This terminal joins a current transformer's 5 A winding to the meter. Datum: the middle of its underside, in mm, with y along the terminal.

Two M4 screws enter from above at y ±11, each clamping a wire under a plate 9.6 wide and 8 long. Fitters tighten them to 1.2 N m, and the screws must not turn the terminal. The plastic case gives a pocket 10.4 wide and 30.6 long. A slot 6.2 wide, open below, runs along the middle of its floor and leaves room under the screws. Grooves in the pocket's sides are 12.5 across and 2.1 high, and end at y ±8.2.

The winding's lead, 1.5 mm2 of copper, is soldered on 5.6 below the datum and 4.1 to one side. The space down there is 5.5 long in y and reaches 6 sideways. Indoor air; 100,000 a year.

I make it as one strip of 1.6 mm brass from a progressive die, nickel-plated against tarnish. It is 9.6 wide and 30 long, so each wire plate is fully supported.

A thread in 1.6 mm would have little more than two turns. Collars drawn 0.8 down bring it to 2.4 mm, over three turns of M4.

Four ears, 12 across and centred 6 either side of the middle, sit in the case's grooves and keep the strip from lifting or sliding. Against turning, the strip's long edges meet the pocket's sides near their ends, about 29 mm apart, where 1.2 N m becomes 42 N at each.

Between the ears the strip narrows to 5.6, which frees the edge for a 5 mm solder tag, bent down with a 1.3 radius. A 2.2 hole in the tag takes the lead. The smallest section, beside that hole, is 2.8 x 1.6 = 4.5 mm2, so 5 A is only 1.1 A/mm2.

The model, in FreeCAD:

```python
"""Terminal. A strip with two tapped collars, four ears and a solder tag."""

import math

import FreeCAD as App
import Part
from FreeCAD import Vector

THREAD_D = 4
PLATE_L = 8
PLATE_W = 9.6
PLATE_CUT = 0.7
SCREW_Y = 11
TERMINAL_T, COLLAR_H, EAR_OUT, EAR_L, EAR_Y = 1.6, 0.8, 1.2, 4, 6
TAG_ROOT, TAG_W, TAG_R, TAG_DROP, TAG_HOLE, TAG_HOLE_DROP = 2.8, 5, 1.3, 8.2, 2.2, 5.6
TERMINAL_W = PLATE_W
TERMINAL_L = 2 * SCREW_Y + PLATE_L


def centred_box(length, width, height, y=0):
    """A box that stands on XY, centred on x = 0 and the given y."""
    return Part.makeBox(length, width, height, Vector(-length / 2, y - width / 2, 0))


def upright_edges(box):
    return [e for e in box.Edges if e.BoundBox.ZLength > box.BoundBox.ZLength / 2]


def flange(width, thick, radius, drop):
    """A right-angled bend that starts at x = 0 of a sheet lying on XY, and ends drop below it."""
    def point(x, z):
        return Vector(x, -width / 2, z)

    def bend(r):
        middle = point(r * math.sqrt(0.5), r * math.sqrt(0.5) - radius)
        return Part.Arc(point(0, r - radius), middle, point(r, -radius)).toShape()

    outer = radius + thick
    profile = Part.Wire([
        Part.makeLine(point(0, 0), point(0, thick)),
        bend(outer),
        Part.makeLine(point(outer, -radius), point(outer, -drop)),
        Part.makeLine(point(outer, -drop), point(radius, -drop)),
        Part.makeLine(point(radius, -drop), point(radius, -radius)),
        bend(radius),
    ])
    return Part.Face(profile).extrude(Vector(0, width, 0))


plate = centred_box(TERMINAL_W, TERMINAL_L, TERMINAL_T)
plate = plate.makeChamfer(PLATE_CUT, upright_edges(plate))
plate = plate.cut(centred_box(TERMINAL_W, 2 * EAR_Y, TERMINAL_T))

parts = [centred_box(2 * TAG_ROOT, 2 * EAR_Y, TERMINAL_T)]
for y in (-EAR_Y, EAR_Y):
    ears = centred_box(TERMINAL_W + 2 * EAR_OUT, EAR_L, TERMINAL_T, y)
    parts.append(ears.makeFillet(TERMINAL_T / 2, upright_edges(ears)))

parts.append(flange(TAG_W, TERMINAL_T, TAG_R, TAG_DROP).translated(Vector(TAG_ROOT, 0, 0)))
holes = [Part.makeCylinder(TAG_HOLE / 2, TERMINAL_W, Vector(0, 0, -TAG_HOLE_DROP), Vector(1, 0, 0))]

for y in (-SCREW_Y, SCREW_Y):
    base = Vector(0, y, -COLLAR_H)
    parts.append(Part.makeCylinder((THREAD_D + TERMINAL_T) / 2, COLLAR_H, base))
    holes.append(Part.makeCylinder(THREAD_D / 2, COLLAR_H + TERMINAL_T, base))

terminal = plate.multiFuse(parts).removeSplitter().cut(holes)

result = terminal
Part.show(result)
```
